This part joins a servo motor to a reducer and carries the input bearing. Zero is the reducer's rear face, plus toward the output.
- Reducer: 70 mm bore; a gear's end at +5; four M4 threads on a 76 mm circle at 0°; eight M3 cap heads, 5.5 x 3 mm, standing out on a 77 mm circle from 22.5°; O-ring 67.5 x 1.5. Pin heads sweep a 41.4 mm circle down to +3.8.
- Bearing: 42 x 12 mm, rear face at −14, held both ways.
- A clamp hub behind it sweeps 34 mm from −23 to −35. Its M4 screws, at −29 and 11 mm off the axis, must be reachable with the motor on. A bought plug closes an 8 mm hole.
- Motor face at −39: 50 mm pilot, 3 mm long; four M5 on a 70 mm circle at 45°, reaching in 9 mm.

Peak torque 1.9 N m. Room 100 mm square. IP44. 2,000 a year.

Nearly every face is round and concentric, and the loads are small, so I turn it from 6061-T6 bar and avoid a casting tool.

The outside is 85 mm. A 69.98 mm spigot, 4.8 mm long, centres it in the reducer and stops 0.2 mm short of the gear, so the adapter seats on the housing alone. The O-ring groove is in the spigot. A 50 mm recess, 3 mm deep, clears the pin heads.

The bearing sits between a 3 mm shoulder behind and a circlip in front. Behind the shoulder a 42 mm chamber leaves 4 mm round the clamp hub.

The M4 screws run the full length from counterbores in the rear face. Eight pockets, 6 mm across and 3.5 mm deep, take the M3 heads, so the joint closes flat.

One 8 mm side hole serves both clamp screws, since the hub can be turned half round. Its flat seat runs out to one side, which lets a blade under the plug.

The part in OpenSCAD (millimetres):

```openscad
// Adapter. The part's z = 0 is the reducer's rear face; names ending in _Z count from
// the reducer's mounting plane, 32 mm nearer the output.

$fn = 96;
eps = 0.01;

LEAD_IN = 0.3;
EDGE = 0.5;
SLIP = 0.02;  // off a spigot
PITCH = 0.8;  // M5
CLEARANCE = 4.5;  // M4
THREAD_MOUTH = 1.2;  // countersink over thread
DRILL_POINT = 0.3;  // height of a 118 degree point over its diameter
INPUT_BEARING = [20, 42, 12];
ADAPTER_CLIP = [42, 44.5, 1.75];
CLIP_PLAY = 0.1;
BODY_D = 85;
SEAM_Z = -32;
RING_SEAT_D = 70;
GLAND_DEPTH = 1.15;
GLAND_L = 2;
RACE_CIRCLE = 77;
RACE_SCREW_ANGLES = [for (k = [0:7]) 22.5 + 45 * k];
ADAPTER_CIRCLE = 76;
SIDES = [0, 90, 180, 270];
CORNERS = [45, 135, 225, 315];

// The groove for a circlip whose rear face lies at z, as a turned contour.
function clip_groove(clip, z) =
    let (seat = clip[0], groove = clip[1], front = z + clip[2] + CLIP_PLAY)
    [[seat, front], [groove, front], [groove, z], [seat, z]];

RING_Z = 6.5;
RING_L = 33.5;
RING_END_Z = RING_Z - RING_L;
MOTOR_Z = -71;
MOTOR_PILOT_D = 50;
MOTOR_PILOT_L = 3;
MOTOR_CIRCLE = 70;
MOTOR_SCREW = 5;
MOTOR_THREAD_L = 11;
INPUT_BEARING_Z = -46;
INPUT_SHOULDER_D = 37;
INPUT_SHOULDER_T = 3;
CLAMP_ROOM = 42;
PIN_ROOM_D = 50;  // clears the heads of the first pins
PIN_ROOM_L = 3;
HEAD_POCKET_D = 6;
HEAD_POCKET_L = 3.5;
COUNTERBORE_D = 7.4;
COUNTERBORE_L = 4;
CLAMP_SCREW_Y = 11;
CLAMP_SCREW_Z = -61;
ACCESS_D = 8;
ACCESS_FACE_W = 13;  // the seat runs out to one side, so that a blade gets under the plug
ACCESS_FACE_X = 38.5;
SPIGOT_GAP = 0.2;  // to the ring gear, so that the adapter seats on the housing alone
ADAPTER_L = SEAM_Z - MOTOR_Z;
ADAPTER_SPIGOT_L = RING_END_Z - SEAM_Z - SPIGOT_GAP;
GLAND_AT = 1;
INPUT_SEAT = INPUT_BEARING_Z - SEAM_Z;
MOTOR_RECESS = MOTOR_PILOT_L + 0.5 - ADAPTER_L;

// Contours as [diameter, z, chamfer], front to rear.
ADAPTER_GLAND = [
    [RING_SEAT_D - SLIP, GLAND_AT + GLAND_L],
    [RING_SEAT_D - 2 * GLAND_DEPTH, GLAND_AT + GLAND_L],
    [RING_SEAT_D - 2 * GLAND_DEPTH, GLAND_AT],
    [RING_SEAT_D - SLIP, GLAND_AT]
];
ADAPTER_OUT = [
    [RING_SEAT_D - SLIP, ADAPTER_SPIGOT_L, EDGE],
    each ADAPTER_GLAND,
    [RING_SEAT_D - SLIP, 0],
    [BODY_D, 0, EDGE],
    [BODY_D, -ADAPTER_L, LEAD_IN]
];
ADAPTER_IN = [
    [PIN_ROOM_D, ADAPTER_SPIGOT_L, LEAD_IN],
    [PIN_ROOM_D, ADAPTER_SPIGOT_L - PIN_ROOM_L],
    [INPUT_BEARING[1], ADAPTER_SPIGOT_L - PIN_ROOM_L, EDGE],
    each clip_groove(ADAPTER_CLIP, INPUT_SEAT + INPUT_BEARING[2]),
    [INPUT_BEARING[1], INPUT_SEAT],
    [INPUT_SHOULDER_D, INPUT_SEAT, LEAD_IN],
    [INPUT_SHOULDER_D, INPUT_SEAT - INPUT_SHOULDER_T, LEAD_IN],
    [CLAMP_ROOM, INPUT_SEAT - INPUT_SHOULDER_T],
    [CLAMP_ROOM, MOTOR_RECESS, EDGE],
    [MOTOR_PILOT_D, MOTOR_RECESS],
    [MOTOR_PILOT_D, -ADAPTER_L, EDGE]
];

function reversed(list) = [for (k = [len(list) - 1:-1:0]) list[k]];
function point(p) = [p[0] / 2, p[1]];
function toward(a, b, size) = a + size * (b - a) / norm(b - a);

// The closed contour as [radius, z], with its chamfers cut.
function chamfered(loop) =
    let (n = len(loop))
    [for (k = [0:n - 1])
        let (here = point(loop[k]), size = loop[k][2])
        each len(loop[k]) > 2
            ? [toward(here, point(loop[(k + n - 1) % n]), size),
               toward(here, point(loop[(k + 1) % n]), size)]
            : [here]];

module around(radius, angles) {
    for (a = angles)
        rotate(a) translate([radius, 0, 0]) children();
}

// A blind tapped hole down from z = 0, drilled three pitches deeper than its thread.
module tapped(d, pitch, depth) {
    core = d - pitch;
    deep = depth + 3 * pitch;
    mouth = THREAD_MOUTH * d;
    rotate_extrude()
        polygon([
            [0, eps], [mouth / 2, eps], [mouth / 2, 0],
            [d / 2, (d - mouth) / 2], [d / 2, -depth],
            [core / 2, -depth], [core / 2, -deep],
            [0, -deep - DRILL_POINT * core]
        ]);
}

// A counterbored clearance hole down from z = 0.
module counterbored(length) {
    translate([0, 0, -length - eps])
        cylinder(d = CLEARANCE, h = length + 2 * eps);
    translate([0, 0, -COUNTERBORE_L])
        cylinder(d = COUNTERBORE_D, h = COUNTERBORE_L + eps);
}

// Holes placed on this plane run from the rear toward the output.
module from_behind(z) {
    translate([0, 0, z]) rotate([180, 0, 0]) children();
}

// The clamp screw's access hole, with the flat seat for its plug.
module access() {
    translate([ACCESS_FACE_X, CLAMP_SCREW_Y, CLAMP_SCREW_Z - SEAM_Z])
        rotate([90, 0, 90]) {
            linear_extrude(BODY_D / 2)
                hull()
                    for (x = [0, ACCESS_FACE_W])
                        translate([x, 0]) circle(d = ACCESS_FACE_W);
            translate([0, 0, -ACCESS_FACE_X])
                cylinder(d = ACCESS_D, h = ACCESS_FACE_X + eps);
        }
}

difference() {
    rotate_extrude($fn = 192)
        polygon(chamfered(concat(ADAPTER_OUT, reversed(ADAPTER_IN))));

    around(RACE_CIRCLE / 2, RACE_SCREW_ANGLES)
        translate([0, 0, -HEAD_POCKET_L])
            cylinder(d = HEAD_POCKET_D, h = HEAD_POCKET_L + eps);

    from_behind(-ADAPTER_L) {
        around(ADAPTER_CIRCLE / 2, SIDES)
            counterbored(ADAPTER_L);
        around(MOTOR_CIRCLE / 2, CORNERS)
            tapped(MOTOR_SCREW, PITCH, MOTOR_THREAD_L);
    }

    access();
}
```
